The wheel of a robot mower sits on this part, which passes the shaft's torque to it. Zero is the wheel seat's inner end; plus is outward.

- Wheel: hexagon pocket, 25 mm across flats, from 0 to 8 mm, held by three M4 screws on an 18 mm circle.
- Steel shaft: knurled, 7.58 mm in diameter, ending at +7.5 mm. At -11.35 mm it steps up to 8 mm, and a circlip ends at -12.3 mm.
- Rubber seal for a 12 mm shaft: its lips touch at -10.3 and -8.2 mm. Its collar, 18 mm across, reaches -7.2 mm.
- Peak torque 4.5 Nm; 300 N across the axis at +4 mm; 110 N outward.
- The joint to the shaft is permanent. The knurl is pressed in wet with a compound that seals its grooves, which would otherwise lead water through the bore and past the rubber seal.
- Wet grass and grit, for 2,000 hours.
- 120,000 needed each year.

A hexagon of 25 mm across flats is a stock bar, so the wheel's drive faces come with the material and only the rest is turned. Aluminium 6061 is light and stands the wet once anodised; the hard skin also resists wear under the seal's lips.

The neck is 12 mm in diameter and 11.5 mm long, with a chamfered end that leads it into the seal. For its first 8 mm the bore is 7.7 mm, clear of the shaft, so the press fit can't stretch the track that the lips run on.

Beyond that the bore is 7.5 mm and grips the knurl by 0.08 mm over about 10.4 mm. Peak torque shears that surface at 4,500 / (2π × 3.79² × 10.4) = 5 MPa.

The three M4 holes run right through the hexagon and come out beside the neck, which makes them easy to tap. The outer corners are bevelled at 22° to guide the wheel on.

The part in build123d (millimetres):

```python
"""Hub. z = 0 is the back of the hexagon."""

from math import radians, tan
from build123d import *

LEAD_IN = 0.3
HUB_BORE = 7.5
HUB_RELIEF_D, HUB_RELIEF_L = 7.7, 8  # under the seal's track the neck is clear of the shaft, and isn't stretched
HEX_AF, HEX_Z, HEX_L, HEX_CHAMFER, HEX_FACE_D = 25, 43.5, 8, 22, 24.6
NECK_D, NECK_Z = 12, 32
NECK_L = HEX_Z - NECK_Z
WHEEL_SCREW_CIRCLE = 18
WHEEL_SCREW_D = 4
UP = (Align.CENTER, Align.CENTER, Align.MIN)


def slope(angle):
    return tan(radians(angle))


def half_section(points):
    """A closed (radius, z) outline, to be revolved about Z."""
    with BuildSketch(Plane.XZ) as section:
        Polygon(*points, align=None)
    return section.sketch


neck_l, bore_r, relief_r, face_r, corner_r = NECK_L, HUB_BORE / 2, HUB_RELIEF_D / 2, HEX_FACE_D / 2, HEX_AF / 2 + 2.5
with BuildPart() as hub:
    revolve(half_section([(relief_r + LEAD_IN, -neck_l), (NECK_D / 2 - LEAD_IN, -neck_l), (NECK_D / 2, 2 * LEAD_IN - neck_l), (NECK_D / 2, 0), (corner_r, 0),
                          (corner_r, HEX_L - (corner_r - face_r) * slope(HEX_CHAMFER)), (face_r, HEX_L),
                          (bore_r + LEAD_IN, HEX_L), (bore_r, HEX_L - LEAD_IN),
                          (bore_r, HUB_RELIEF_L - neck_l + (relief_r - bore_r) * slope(20)), (relief_r, HUB_RELIEF_L - neck_l), (relief_r, LEAD_IN - neck_l)]), Axis.Z)
    # Wheel face: a hexagon of 25 across flats, with three M4 holes
    with BuildSketch():
        RegularPolygon(HEX_AF / 2, 6, major_radius=False)
    extrude(amount=HEX_Z, both=True, mode=Mode.INTERSECT)
    with PolarLocations(WHEEL_SCREW_CIRCLE / 2, 3):
        Cylinder(WHEEL_SCREW_D / 2, HEX_L, align=UP, mode=Mode.SUBTRACT)

result = hub.part
```
